At the front of a 50 mm air cylinder, a 20 mm piston rod leaves through a part that must guide it, seal it and stop the piston. Take the piston's stop plane as datum. A retaining ring bears 14.35 mm in front of it; from the ring inward, the housing's 52 mm seat runs 0.45 mm, then narrows at 30 degrees to the 50 mm bore. A 4 mm air hole enters the bore 4.5 mm in front of the datum. The stopping bumper is 39 mm outside and 29 mm inside, and the piston behind it leaves 4.5 mm free inside that ring. The part holds a 20 x 23 x 10 bush, a 20 x 26 x 4 lip seal and a 47 x 1.5 O-ring. Proof pressure is 1.5 MPa, the hardest stop 6.5 kN, and the yearly need 3,000.

Bush, two seals and an air passage must share 14.35 mm of length. The part is turned from 6061-T6; rim, bush seat and both grooves are cut in one chucking, so that rod and bore stay concentric.

- **Hub:** 26 mm across, it reaches 2.5 mm past the stop plane into the bumper's 29 mm opening. That makes room for the 10 mm bush without a longer cylinder.
- **Nose:** 45 mm across for 9 mm, which leaves a 2.5 mm gap all round for air from the hole.
- **Rim:** 51.9 mm, with a 30 degree cone, so it centres in the seat and the ring holds it.
- **Rod seal groove:** 26 mm across and 4.5 mm wide, close behind the front face. The seal is folded in.
- **O-ring groove:** 47.6 mm across, for a squeeze of 20 %.

Beyond the bush the hole opens to 20.6 mm, so the rod touches only bush and seal.

The part in build123d (millimetres):

```python
"""Collar. z = 0 is the nose, which stops the piston; the hub enters the bumper; the flat front bears on the retaining ring."""

from math import radians, tan
from build123d import *

DEBURR = 0.2
EDGE = 0.3  # edge break and small lead-in
LEAD_IN = 0.5
SEAL_LEAD_ANGLE = 30
BORE = 50
SEAT_D, SEAT_DEPTH = 52, 4.6  # depth to the start of the cone
RING_LAND = 2
RING_GROOVE_W = 2.15
RING_BACK = RING_LAND + RING_GROOVE_W
RIM_D, PLUG_D, RIM_T = SEAT_D - 0.1, BORE - 0.1, 5.35  # the rim rests on the seat's cone, and its plug enters the bore
O_GROOVE_D, O_GROOVE_W = 47.6, 2  # squeezes the cord by 20 %
O_GROOVE_LAND = 0.8  # on the pressure side
BOSS_FILLET = 1.5
COLLAR_NOSE_D, COLLAR_NOSE_L = 45, 9  # the air passes round it
COLLAR_L = COLLAR_NOSE_L + RIM_T
COLLAR_BORE, COLLAR_HUB_D, COLLAR_HUB_L = 20.6, 26, 2.5
ROD_BUSH_D = 23
ROD_BUSH_L = 10
ROD_GROOVE_D, ROD_GROOVE_Z, ROD_GROOVE_W = 26, 8.5, 4.5
ROD_D = 20


def seal_lead(rise):
    """Length of a lead-in that a seal passes."""
    return rise / tan(radians(SEAL_LEAD_ANGLE))


def cone_depth(d):
    """Depth under the housing's end face at which the seat's cone has this diameter."""
    return SEAT_DEPTH + seal_lead((SEAT_D - d) / 2)


def section(*corners):
    """Half section about z, from (diameter, z) corners."""
    with BuildSketch(Plane.XZ) as sketch:
        with BuildLine():
            Polyline([(d / 2, z) for d, z in corners], close=True)
        make_face()
    return sketch.sketch


def band(inner, outer, z, width):
    """Half section of a plain ring or groove."""
    return section((inner, z), (outer, z), (outer, z + width), (inner, z + width))


def rims(builder, *places):
    """The round edges at these (diameter, z) places."""
    return [edge for edge in builder.edges().filter_by(GeomType.CIRCLE)
            if any(abs(2 * edge.radius - d) + abs(edge.arc_center.Z - z) < 0.001 for d, z in places)]


def rim_corners():
    """The collar's rim, as (diameter, distance from the retaining ring): land, seating cone and plug."""
    return [(RIM_D - 2 * DEBURR, 0), (RIM_D, DEBURR), *((d, cone_depth(d) - RING_BACK) for d in (RIM_D, PLUG_D)),
            (PLUG_D, RIM_T - EDGE), (PLUG_D - 2 * EDGE, RIM_T)]


hub, bush_end = -COLLAR_HUB_L, ROD_BUSH_L - COLLAR_HUB_L
with BuildPart() as collar:
    revolve(section((ROD_BUSH_D, hub), (COLLAR_HUB_D, hub), (COLLAR_HUB_D, 0), (COLLAR_NOSE_D, 0),
                    (COLLAR_NOSE_D, COLLAR_NOSE_L), *((d, COLLAR_L - z) for d, z in reversed(rim_corners())),
                    (COLLAR_BORE, COLLAR_L), (COLLAR_BORE, bush_end), (ROD_BUSH_D, bush_end)), Axis.Z)
    fillet(rims(collar, (COLLAR_NOSE_D, COLLAR_NOSE_L)), BOSS_FILLET)
    chamfer(rims(collar, (COLLAR_NOSE_D, 0), (COLLAR_HUB_D, hub), (ROD_BUSH_D, hub)), LEAD_IN)
    chamfer(rims(collar, (COLLAR_BORE, COLLAR_L)), EDGE)
    revolve(band(O_GROOVE_D, SEAT_D, COLLAR_NOSE_L + O_GROOVE_LAND, O_GROOVE_W), Axis.Z, mode=Mode.SUBTRACT)
    revolve(band(ROD_D, ROD_GROOVE_D, ROD_GROOVE_Z, ROD_GROOVE_W), Axis.Z, mode=Mode.SUBTRACT)

result = collar.part
```
